All positions are from the front face of the hub that carries this gear.
- Job: takes torque from the first-stage carrier to four planets of a gearhead's last stage.
- Planets: 34 teeth, module 0.5, 20°, straight, on a 17 mm radius. Their teeth lie 6 to 17 mm in front of the face.
- Hub: steel, 19.6 mm outside, bored 12 H6 for 9.5 mm, with a 0.5 mm chamfer. Another gear turns from 10.2 mm behind the face.
- Room round the teeth: 19 mm diameter.
- The hub can move 0.2 mm either way along the axis, and the planets 0.1 mm.
- Torque 8 N m peak, reversing; up to 1,143 rpm, in oil.
- No play is allowed between gear and hub.
- 3,000 a year.

Eight newton metres must pass into a 12 mm bore without play, so I press the gear in. The ground shank is 12.045 h5. At the loosest it is 0.026 mm tight, which gives about 140 MPa of pressure in the bore. Over 8.3 mm of contact and with friction of 0.1, that holds 26 N m, over three times the peak. A key would weaken the hub and bring play.

The 17 mm centre distance gives 34 teeth and an 18 mm tip circle. The teeth are 11.6 mm wide, 0.3 mm beyond the planets at each end, which covers the 0.2 and 0.1 mm of drift together.

A 15 mm neck joins teeth and shank. It lies below the 15.75 mm root circle, so the hob runs out freely, and its shoulder stops the press at the hub's face. The shank ends 0.9 mm short of the gear behind.

The material is 16MnCr5, hobbed and case-hardened for the flanks.

The part in build123d (millimetres):

```python
"""Output sun.

The solid's z = 0 is the front end of the teeth, and z runs toward the hub, whose front face lies at z = 17.3.
Names that end in _Z are stations along the same axis, counted from further forward: there the hub's face is at 33.5.
"""

import math
from build123d import *

LEAD, BREAK = 0.5, 0.3  # lead-in chamfer, broken edge
OUT_SUN_PRESS = 0.045  # h5 in an H6 bore: holds three times its peak torque at the loosest
MODULE, PRESSURE_ANGLE = 0.5, 20
THINNING = 0.005
ROOT_ROUND = MODULE / 2
OUT_SUN_TEETH = 34
OUT_WIDTH = 11
SUN_EXTRA = 0.3  # a sun is so much wider than its planets at each side
MAIN_W = 7
FRONT_MAIN_Z, REAR_MAIN_Z = 8, 29
LAND_Z = FRONT_MAIN_Z + MAIN_W
OUT_PLANET_Z = (LAND_Z + REAR_MAIN_Z - OUT_WIDTH) / 2
IN_HUB_Z = 33.5
IN_BORE_Z = 43
OUT_SUN_Z, OUT_SUN_NECK, OUT_SUN_SHANK, OUT_SUN_END_Z = OUT_PLANET_Z - SUN_EXTRA, 15, 12, IN_BORE_Z - 0.2


def tip_d(teeth):
    return MODULE * (teeth + 2)


def sun_outline(teeth, z, width, neck, shoulder_z, shank, end_z):
    rear = z + width + 2 * SUN_EXTRA
    return [(tip_d(teeth), z, BREAK), (tip_d(teeth), rear, BREAK), (neck, rear), (neck, shoulder_z), (shank, shoulder_z), (shank, end_z, LEAD)]


OUT_SUN_OUTSIDE = sun_outline(OUT_SUN_TEETH, OUT_SUN_Z, OUT_WIDTH, OUT_SUN_NECK, IN_HUB_Z, OUT_SUN_SHANK + OUT_SUN_PRESS, OUT_SUN_END_Z)


def polar(r, angle):
    return r * math.cos(math.radians(angle)), r * math.sin(math.radians(angle))


def corners(outside, bore=None):
    """The closed half section as (diameter, station), with its chamfers; without a bore it is solid to the axis."""
    loop = [*outside, *reversed(bore or [(0, outside[0][1]), (0, outside[-1][1])])]
    points = []
    for before, (d, z, *size), after in zip(loop[-1:] + loop, loop, loop[1:] + loop[:1]):
        for other in (before, after) if size else ():
            share = size[0] / math.hypot((other[0] - d) / 2, other[1] - z)
            points.append((d + (other[0] - d) * share, z + (other[1] - z) * share))
        points += [] if size else [(d, z)]
    return points


def half_section(outside, bore=None, datum=0):
    """The sketch that a turned piece is revolved from; the station datum becomes its z = 0."""
    with BuildSketch(Plane.XZ, mode=Mode.PRIVATE) as section:
        with BuildLine():
            Polyline([(d / 2, z - datum) for d, z in corners(outside, bore)], close=True)
        make_face()
    return section.sketch


def involute_flank(teeth, low_r, high_r, thinning, arcs):
    """The ends and middles of the arcs that follow one flank of the tooth on +x, as (radius, angle)."""
    pitch_r = MODULE * teeth / 2
    base_r = pitch_r * math.cos(math.radians(PRESSURE_ANGLE))

    def unwound(r):
        angle = math.acos(min(base_r / r, 1))
        return math.tan(angle) - angle

    def half(r):
        return math.degrees((math.pi * MODULE / 2 - thinning) / (2 * pitch_r) + unwound(pitch_r) - unwound(r))

    return [(r, half(r)) for r in (low_r + (high_r - low_r) * k / (2 * arcs) for k in range(2 * arcs + 1))]


def gear_outline(teeth, low_d, high_d, thinning, arcs):
    """The sketch of an involute wheel with round roots, with a tooth on +x."""
    flank = involute_flank(teeth, low_d / 2 + ROOT_ROUND, high_d / 2, thinning, arcs)
    (foot_r, foot), (tip_r, tip) = flank[0], flank[-1]
    with BuildLine(mode=Mode.PRIVATE) as tooth:
        for side in (-1, 1):
            for k in range(arcs):
                ThreePointArc([polar(r, side * half) for r, half in flank[2 * k:2 * k + 3]])
        ThreePointArc([polar(tip_r, side * tip) for side in (-1, 0, 1)])
        ThreePointArc(polar(foot_r, foot), polar(low_d / 2, 180 / teeth), polar(foot_r, 360 / teeth - foot))
    return Face(Wire([edge.rotate(Axis.Z, angle) for angle in around(teeth) for edge in tooth.edges()]))


def outer_teeth(teeth):
    return gear_outline(teeth, MODULE * (teeth - 2.5), tip_d(teeth) + 0.02, THINNING, 2)


def around(count, first=0):
    return [first + 360 / count * k for k in range(count)]


teeth = OUT_SUN_TEETH
outside = OUT_SUN_OUTSIDE

with BuildPart() as pinion:
    revolve(half_section(outside, datum=outside[0][1]), Axis.Z)
    extrude(outer_teeth(teeth), amount=outside[-1][1] - outside[0][1], dir=(0, 0, 1), mode=Mode.INTERSECT)

result = pinion.part
```
